Background: this arm carries one geared rotor of a folding drone and swings 132° by hand. Datum: the rotor axis at the pod's underside, x outward along the arm, z up.

- Pivot: a post at x −79.4, y 3.4, which tapers from 4.03 mm at z 12 to 3.89 mm at z 4. The root turns between a pad at z 4 and a friction ring above z 12.
- Open stop: a body wall 14 mm from the pivot, on the arm's −y side. The body's shell lies over the neck there, at z 12.2, and stops it upward. A sprung pip, 0.45 mm high, must catch the arm there, 11.2 mm from the pivot.
- Motor: 7 × 16.6 mm, lying along x at z 5.9, front face at x −9.45. It needs cooling air from above.
- Two 0.8 mm motor leads must reach the body past the pivot without touching the post.
- Pod cap: a 16.1 mm spigot, from z 10.2 to 11.6.
- A rotor guard clips over rails on both sides of the pod.
- A cover closes the arm from below, with screws at x 8.6, y 2.6 and at x −33, y 0. The leg hinges on the cover at x 0.3, z −1.7, and its foot lands 1 mm further out. The leg's tang pushes up at x 7.6 to 9, y −2.2, z 3.2.
- Loads: 15 N sideways at the pod; 10 N landing on the leg.
- 100,000 a year.

Two loads size the neck. The sideways push makes 15 N × (79.4 − 14) mm = 981 N·mm at the stop, and the landing about 10 N × 67 mm = 670 N·mm upward. With side walls of 1.8 mm and a 1.0 mm roof, the neck, 9.6 mm wide and 8 mm deep, sees about 10 MPa from the first and 14 MPa from the second, well under the 40 MPa or so at which ABS yields. Further out the walls drop to 1.0 mm.

The arm is an injection-moulded channel, open below, so motor, gear and wires all go in from one side. Two ribs with half-round seats set the motor's height, a third stops its back end, and eight slots in the roof admit the rotor's wash.

The root is a closed sleeve round the post. The leads pass it in a groove 1 mm wide and 3.2 mm deep, curved round the pivot, so a wall always separates them from the post. The neck's wall doubles as the edge that the pip catches.

In the pod, a rib above the leg's tang keeps the leg from swinging outward in a landing. It bears only about 10 N × 1 mm / 8 mm = 1.3 N; the rest goes through the leg's hinge into the cover, and from there into the arm.

CAD program (CadQuery, mm):

```python
"""Front left arm."""

import math
import cadquery as cq

WALL = 1.1
THIN = 1.0
DRAFT = 0.7
SHUT_OFF = 3.2  # lean of the edges along which a mould's halves shut on each other
INSIDE_R = 0.5
PLAY = 0.1
SEAT = 0.05  # between pieces that lie on each other
PILOT_D = 1.1
DEEP_PILOT_D = 1.18  # at the mouth of a pilot that is deep enough to need draft
BOSS_D = 3.4
BLEND = 0.4
POD_R, POD_H, POD_BORE, POD_WAIST = 9.2, 11.6, 8.15, 5.9
BUMPER = [(-2, 0), (3, -8.5), (11.1, -5.1, 1), (11.9, 0, 20), (11.1, 5.1, 1), (3, 8.5)]
BUMPER_H = 6.0
LUG_D, LUG_Y, LUG_H, LUG_CORE = 3.8, 9.5, 6.7, 1.5  # the rails that a rotor guard clips over
RAIL_D, RAIL_Y, RAIL_H = 2.5, 9.4, 11.2
BEAM_HALF, BEAM_FOOT, BEAM_TOP, BEAM_KINK = 4.8, -2.0, 10.7, -16.0
VENT_FIRST, VENT_PITCH, VENT_COUNT, VENT_Y, VENT_L, VENT_W = -11.5, 4.2, 4, 1.9, 2.3, 1.4
ROOT_CORE_D, RIB_SLOT_W, STOP_RIB = 8.0, 2.4, 1.6  # the root's closed sleeve, and the rib behind its stop
PASSAGE_R, PASSAGE_W, PASSAGE_H, PASSAGE_TURN = 3.3, 1.0, 3.2, 20  # leads the motor's wires round the sleeve, walled off from the post
NECK_WALL = 1.8  # from behind the cover to the root
PIVOT_D = 4.0
PIVOT_DRAFT = 0.5
COVER_Z = 0.3
COVER_END = -52.0
COVER_RIB_TOP = 3.3
COVER_TOP = COVER_Z + WALL
BEAM_SCREW = (-33, 0)

REACH = 79.4  # pivot to rotor, along the beam
CRANK = 3.4  # pivot off the beam's middle
ROOT = (-REACH, CRANK)
NECK = (4.0, 12.0)  # underside and top
STEP = (-59.5, -1.1, 14.5)  # where the beam ends: x, underside, top
RAMP = 2.8  # length of the slopes from beam to neck
BENDS = ((-66, -BEAM_HALF, 25), (-62, BEAM_HALF, 20))  # where the -y and the +y side leave the beam for the root
SLOT = -14  # direction of the neck
STOP = 14.0  # pivot to where the open arm meets the body
SCREW = (8.6, 2.6)  # of the cover, in the bumper, clear of the crown gear's way out
MOTOR_D, MOTOR_L, MOTOR_X, MOTOR_Z = 7.0, 16.6, -9.45, 5.9
CRADLES = (-13.6, -22.0)
LEG_Y = -2.2
TANG_X = 7.6
TANG_TOP = 3.2
SIDES = (1, -1)


def lean(height, draft=DRAFT):
    return height * math.tan(math.radians(draft))


def polar(r, angle, about=(0, 0)):
    return about[0] + r * math.cos(math.radians(angle)), about[1] + r * math.sin(math.radians(angle))


def sketch(points):
    """A face through corners (x, y) or (x, y, radius)."""
    if sum(a[0] * b[1] - a[1] * b[0] for a, b in zip(points, [*points[1:], points[0]])) < 0:
        points = points[::-1]
    spots, corners, edges = [cq.Vector(*p[:2]) for p in points], [], []
    for k, (point, spot) in enumerate(zip(points, spots)):
        if len(point) == 2:
            corners.append((spot,))
            continue
        back, ahead = (spots[k - 1] - spot).normalized(), (spots[(k + 1) % len(spots)] - spot).normalized()
        half = math.acos(back.dot(ahead)) / 2
        run = point[2] / math.tan(half)
        corners.append((spot + back * run, spot + (back + ahead).normalized() * (point[2] / math.sin(half) - point[2]), spot + ahead * run))
    for corner, following in zip(corners, corners[1:] + corners[:1]):
        if len(corner) == 3:
            edges.append(cq.Edge.makeThreePointArc(*corner))
        if (corner[-1] - following[0]).Length > 1e-6:
            edges.append(cq.Edge.makeLine(corner[-1], following[0]))
    return cq.Face.makeFromWires(cq.Wire.assembleEdges(edges))


def rectangle(x0, x1, y0, y1):
    return sketch([(x0, y0), (x1, y0), (x1, y1), (x0, y1)])


def centred(width, length, at=(0, 0)):
    return rectangle(at[0] - width / 2, at[0] + width / 2, at[1] - length / 2, at[1] + length / 2)


def inset(face, by):
    return cq.Face.makeFromWires(face.outerWire().offset2D(-by, "intersection")[0])


def pad(face, start, end, draft=0):
    """Extrudes a sketch along z from start to end; with draft it narrows toward the end."""
    body = cq.Workplane(obj=cq.Solid.extrudeLinear(face, cq.Vector(0, 0, abs(end - start)), draft))
    if end < start:
        body = body.mirror("XY")
    return body.translate((0, 0, start))


def turned(at, profile):
    """Revolves a profile (r, z) about the upright axis through at."""
    return cq.Workplane("XZ").polyline(profile).close().revolve(360, (0, 0), (0, 1)).translate((*at, 0))


def post(at, d, start, end, draft=DRAFT):
    """A round boss or hole, d across at its start."""
    return turned(at, [(0, start), (d / 2, start), (d / 2 - lean(abs(end - start), draft), end), (0, end)])


def bore(at, d, start, end, mouth=0.2, draft=0):
    """A cored hole with a chamfered mouth at its start."""
    way = math.copysign(mouth, end - start)
    return turned(at, [(0, start), (d / 2 + mouth, start), (d / 2, start + way), (d / 2 - lean(abs(end - start), draft), end), (0, end)])


def creases(body):
    """The edges at which two faces of a body meet at an angle."""
    def sharp(edge):
        faces = edge.ancestors(body.val(), "Face").Faces()
        middle = edge.positionAt(0.5)
        return faces[0].normalAt(middle).getAngle(faces[-1].normalAt(middle)) > math.radians(20)

    return body.edges().filter(sharp)


def neck_normal(way):
    """Direction that the neck's wall on the side way (of y) faces."""
    x, y, _ = BENDS[way > 0]
    dx, dy = x - ROOT[0], y - ROOT[1]
    return math.degrees(math.atan2(dy, dx) + way * math.acos(BEAM_HALF / math.hypot(dx, dy)))


def arm_plan():
    """The beam, which cranks over to the round root."""
    first = neck_normal(-1)
    turn = neck_normal(1) - 360 - first
    corners = [(*polar(BEAM_HALF / math.cos(math.radians(turn / 4)), first + turn * share, ROOT), BEAM_HALF) for share in (0.25, 0.75)]
    return sketch([(0, -BEAM_HALF), BENDS[0], *corners, BENDS[1], (0, BEAM_HALF)])


def arm_underside(far=-110, near=20):
    x, low, _ = STEP
    return [(near, 0), (BEAM_KINK, 0), (x, low), (x - RAMP, NECK[0]), (far, NECK[0])]


def arm_back(wall=0, far=-110, near=20):
    x, _, high = STEP
    slope = (high - BEAM_TOP) / (-POD_R - x)
    return [(far, NECK[1] - wall), (x - RAMP + wall / 2, NECK[1] - wall), (x + wall / 2, high - wall), (near, high - wall - slope * (near - x))]


def side_view(points, half=20):
    """Extrudes a side view (x, z) across the arm."""
    return cq.Workplane("XZ").polyline(points).close().extrude(half, both=True)


def at_root(body):
    return body.rotate((0, 0, 0), (0, 0, 1), SLOT).translate((*ROOT, 0))


def passage_y(x, r=PASSAGE_R):
    """The wire passage, where it runs straight toward its bend of radius r."""
    return r / math.cos(math.radians(PASSAGE_TURN)) - lean(abs(x), PASSAGE_TURN)


def wire_passage():
    """From the neck round one side of the sleeve."""
    inner, outer, end = PASSAGE_R - PASSAGE_W / 2, PASSAGE_R + PASSAGE_W / 2, -3.0
    bend = lambda r: (0, passage_y(0, r), r)
    return sketch([(4.6, passage_y(4.6, inner)), (4.6, passage_y(4.6, outer)), bend(outer), (end, passage_y(end, outer)), (end, passage_y(end, inner)), bend(inner)])


def wire_mouth():
    """Where the passage flares out through the root's back."""
    inner = PASSAGE_R - PASSAGE_W / 2 - 0.15
    return sketch([(-1.5, passage_y(1.5, inner + 0.3)), (-2.3, 5.3), (-5.9, 2.9), (-5.9, -0.8), (-4.2, passage_y(4.2, inner), 2.2), (-2.6, passage_y(2.6, inner))])


def arm_room():
    """All that is hollow from below: beam, neck, wire passages and the pod's lower part."""
    edge = [(0, BEAM_HALF - THIN), (COVER_END - 0.5, BEAM_HALF - THIN), (COVER_END - 4, BEAM_HALF - NECK_WALL - 0.3)]
    beam = sketch([*edge, *[(x, -y) for x, y in edge[::-1]]])
    channel = (
        pad(beam, -1, 0)
        .union(pad(inset(arm_plan(), NECK_WALL), -1, 0))
        .cut(at_root(cq.Workplane("XY").circle(ROOT_CORE_D / 2).extrude(-1)))
        .cut(at_root(pad(rectangle(-BEAM_HALF, 2.2, -2 * BEAM_HALF, 2 * BEAM_HALF), -1, 0)))
        .cut(at_root(pad(centred(STOP_RIB, 5 * BEAM_HALF, (STOP, 0)), -1, 0)))
        .cut(pad(rectangle(MOTOR_X + 1.5 * PLAY, 5, -10, 10), -1, 0))
    )
    first, *others = [pad(cell, BEAM_FOOT, STEP[2], DRAFT) for cell in channel.faces(">Z").vals()]
    room = first
    for other in others:
        room = room.union(other)
    room = room.intersect(side_view([(20, -5), (-110, -5), *arm_back(THIN)]))
    # The corners of the beam's channel and of the neck's cell
    room = creases(room).filter(lambda edge: edge.Center().z > 0).fillet(INSIDE_R)
    room = room.union(post((0, 0), 2 * POD_BORE + 0.04, BEAM_FOOT, POD_WAIST))
    room = room.union(pad(inset(sketch(BUMPER), THIN), BEAM_FOOT + 1, BUMPER_H - THIN, DRAFT))
    room = room.union(pad(rectangle(MOTOR_X - 1, -5, THIN + PLAY - BEAM_HALF, BEAM_HALF - THIN - PLAY), BEAM_FOOT, COVER_RIB_TOP + PLAY))
    room = room.union(
        cq.Workplane("YZ", origin=(MOTOR_X - 1, 0, 0))
        .polyline([(-2.2, 0), (2.2, 0), (2.1, MOTOR_Z + 2.05), (-2.1, MOTOR_Z + 2.05)])
        .close()
        .extrude(-7 - (MOTOR_X - 1))
        .edges("|X and >Z")
        .fillet(2)
    )
    for face, draft in ((wire_passage(), DRAFT), (wire_mouth(), SHUT_OFF), (centred(STOP_RIB + 1, RIB_SLOT_W, (STOP, 0)), DRAFT)):
        room = room.union(at_root(pad(face, NECK[0] - 0.5, NECK[0] + PASSAGE_H, draft)))
    return room


def roof_of(x):
    """Height of the beam's top at x."""
    return BEAM_TOP + (STEP[2] - BEAM_TOP) * (-POD_R - x) / (-POD_R - STEP[0])


def left_arm():
    part = pad(arm_plan(), BEAM_FOOT, STEP[2] + 1, DRAFT).intersect(side_view(arm_underside() + arm_back()))
    back = part.faces(cq.selectors.NearestToPointSelector((-30, 0, roof_of(-30))))
    part = back.edges().filter(lambda edge: edge.Length() > 3 * BEAM_HALF).fillet(BLEND)
    part = part.union(post((0, 0), 2 * POD_R, 0, POD_H))
    part = part.union(pad(sketch(BUMPER), 0, BUMPER_H, DRAFT).faces(">Z").edges().fillet(BLEND))
    for side in SIDES:
        for d, y, height in ((LUG_D, LUG_Y, LUG_H), (RAIL_D, RAIL_Y, RAIL_H)):
            tip = side * (y + d / 2)
            part = part.union(pad(sketch([(-d / 2, side * 7), (d / 2, side * 7), (d / 2, tip, d / 2 - 0.1), (-d / 2, tip, d / 2 - 0.1)]), 0, height, DRAFT))
        part = part.cut(post((0, side * (LUG_Y + 0.1)), LUG_CORE, 0, LUG_H - 2))
    part = part.cut(arm_room())
    part = part.cut(post((0, 0), 2 * POD_BORE - 0.12, POD_H, POD_WAIST - 0.5))
    # What the cover lies on: a boss in the bumper, and a boss and two ledges in the beam; a rib stops the leg's tang
    x, y = SCREW
    half, wall = BOSS_D / 2, BUMPER[2][0] - 0.15
    part = part.union(pad(sketch([(x - half, y - half, 1.6), (wall, y - half), (wall, y + half), (x - half, y + half, 1.6)]), POD_WAIST, COVER_TOP, DRAFT))
    part = part.cut(bore(SCREW, PILOT_D, COVER_TOP, POD_WAIST - THIN))
    part = part.union(post(BEAM_SCREW, BOSS_D + 0.3 - 0.15 + 0.15, roof_of(BEAM_SCREW[0]) - THIN / 2, COVER_TOP))
    part = part.cut(bore(BEAM_SCREW, DEEP_PILOT_D, COVER_TOP, roof_of(BEAM_SCREW[0]) - 2.2, draft=0.55))
    for side in SIDES:
        part = part.union(pad(centred(THIN + 0.3, 1.8, (COVER_END + 3, side * (BEAM_HALF - 1.4))), roof_of(COVER_END + 3) - THIN / 2, COVER_RIB_TOP + SEAT, DRAFT))
    part = part.union(pad(rectangle(TANG_X - 0.3, wall, LEG_Y - 0.7, LEG_Y + 0.7), POD_WAIST, TANG_TOP + 0.02, DRAFT))
    # Upper half of the motor's cradle, and its back stop
    for x in CRADLES:
        part = part.union(pad(centred(THIN + 0.1, 2 * BEAM_HALF - THIN, (x, 0)), roof_of(x) - THIN / 2, MOTOR_Z - 0.3, DRAFT))
    part = part.cut(
        cq.Workplane("YZ", origin=(MOTOR_X - MOTOR_L, 0, 0))
        .moveTo(-MOTOR_D / 2, MOTOR_Z - 1)
        .lineTo(MOTOR_D / 2, MOTOR_Z - 1)
        .lineTo(MOTOR_D / 2, MOTOR_Z)
        .threePointArc((0, MOTOR_Z + MOTOR_D / 2), (-MOTOR_D / 2, MOTOR_Z))
        .close()
        .extrude(MOTOR_L - 1)
    )
    x = MOTOR_X - MOTOR_L - 0.8
    part = part.union(pad(centred(THIN + 0.1, 2 * BEAM_HALF - THIN, (x, 0)), roof_of(x) - THIN / 2, MOTOR_Z + 2, DRAFT))
    # Two rows of slots over the motor
    for k in range(VENT_COUNT):
        x = VENT_FIRST - k * VENT_PITCH
        part = part.cut(
            cq.Workplane("XY", origin=(x, 0, roof_of(x) - THIN - 0.4))
            .pushPoints([(0, side * VENT_Y) for side in SIDES])
            .slot2D(VENT_L, VENT_W)
            .extrude(THIN + 0.9)
        )
    return part.cut(bore(ROOT, PIVOT_D + PLAY, NECK[1], NECK[0], draft=PIVOT_DRAFT))


result = left_arm()
```
